A vacuum pump's regulator admits room air when the vacuum passes a set value. This part is its moving closure: a spring holds it on a seat, and the air pushes it off. Datum: the floor of the valve's bore.
- Bore: 22 mm, with a 12 mm outlet hole in its floor.
- Seat: a flat ring, 12 mm inside and 13 mm outside, facing the floor. The operator moves it between 13.5 and 22.5 mm from the floor.
- Spring: 15 mm outside, 20.5 mm long when free, 1.59 N/mm, standing on the floor. It is solid at 5.5 mm and must never get there.
- With the seat at 13.5 mm, the valve must stay shut against 0.9 bar.
- Open, it must leave at least 110 mm² for the air.
- Free movement without grease, in dusty air and damp or dry rooms; the valve may reach an estimated 145 °C.
- 3,000 a year.

Closing, guiding and stopping are combined in one moulding: a disc with four wings. PBT-GF30 takes up little moisture, so the wings keep their clearance in the bore, and it stands the heat.

The disc is 16.5 mm across and covers the 13 mm seat by 1.75 mm all round, more than the part can shift sideways. At 2.5 mm thick it leaves the spring 11 mm when the seat is right in. The spring is then squeezed 9.5 mm and gives 15 N. Air at 0.9 bar on the seat's full 13 mm pushes with 0.09 × 133 = 12 N, so the valve stays shut.

The wings span 21.7 mm at the face, 0.15 mm clear of the bore on each side. Between them about 140 mm² stays open past the disc. Their inner edges centre the spring.

They end 12 mm from the face. That is 1.5 mm short of the floor at the tightest setting, so the disc is still free to move, and they land while the spring is 9.5 mm long, well before it is solid.

A lift of 1.5 mm leaves only π × 12 × 1.5 = 57 mm² round the seat, but at that setting 0.9 bar doesn't open the valve. It first does with the seat at 15.5 mm, where the spring gives 12 N. There the wings allow a lift of 3.5 mm, which would leave π × 12 × 3.5 = 132 mm², but the spring doesn't let the disc go so far. For 110 mm² it must lift 2.9 mm, where the spring gives 12 + 2.9 × 1.59 = 16.6 N against the air's 12 N. Only with the seat at 18.4 mm or more does 0.9 bar lift it that far.

So with the seat between 15.5 and 18.4 mm the valve opens but misses the 110 mm². Other wings don't cure that, and no spring can just where the valve begins to open, since each pushes harder the more it is squeezed. The brief must say how far the vacuum may rise above the set value before the 110 mm² is open, and the spring and the seat's size and travel must be changed to suit.

The model, in FreeCAD:

```python
"""Poppet. Its face lies on z = 0; four wings guide it in the bore, centre the spring and end the lift on the bore's floor.

z runs from the face toward that floor, against the brief's heights. SPRING_FLOOR and SEAT_Z are heights in the valve,
with the seat in mid-travel, 18 mm from the floor; POPPET_LIFT is the lift from there.
"""

import math
import FreeCAD as App
import Part
from FreeCAD import Vector

VALVE_BORE = 22
SPRING_FLOOR = -4
SEAT_Z = 14
POPPET_D, POPPET_T, POPPET_LIFT = 16, 2.5, 6


def cones(places, d, start, end, draft):
    """Drafted bosses or holes along z, d across at their start and narrowing toward their end."""
    length = abs(end - start)
    return [Part.makeCone(d / 2, d / 2 - length * math.tan(math.radians(draft)), length, Vector(*p, start), Vector(0, 0, end - start)) for p in places]


wings = SEAT_Z - SPRING_FLOOR - POPPET_LIFT

# Two crossed bars, their sides drafted
foot = 2.4 / 2
tip = foot - wings * math.tan(math.radians(0.6))
x = -VALVE_BORE / 2
profile = Part.makePolygon([Vector(x, -foot, 0), Vector(x, foot, 0), Vector(x, tip, wings), Vector(x, -tip, wings), Vector(x, -foot, 0)])
bar = Part.Face(profile).extrude(Vector(VALVE_BORE, 0, 0))
cross = bar.fuse(bar.rotated(Vector(0, 0, 0), Vector(0, 0, 1), 90))

# Round envelope, hollow above the disc; turned so that its seams fall between the wings
envelope = cones([(0, 0)], VALVE_BORE - 2 * 0.15, 0, wings, 0.6)[0]
envelope = envelope.cut(cones([(0, 0)], POPPET_D + 0.6, wings + 1, POPPET_T, 3))
envelope = envelope.rotated(Vector(0, 0, 0), Vector(0, 0, 1), 45)

poppet = cross.common(envelope)
poppet = poppet.fuse(cones([(0, 0)], POPPET_D + 0.5, 0, POPPET_T, 1)).removeSplitter()

result = poppet
Part.show(result)
```
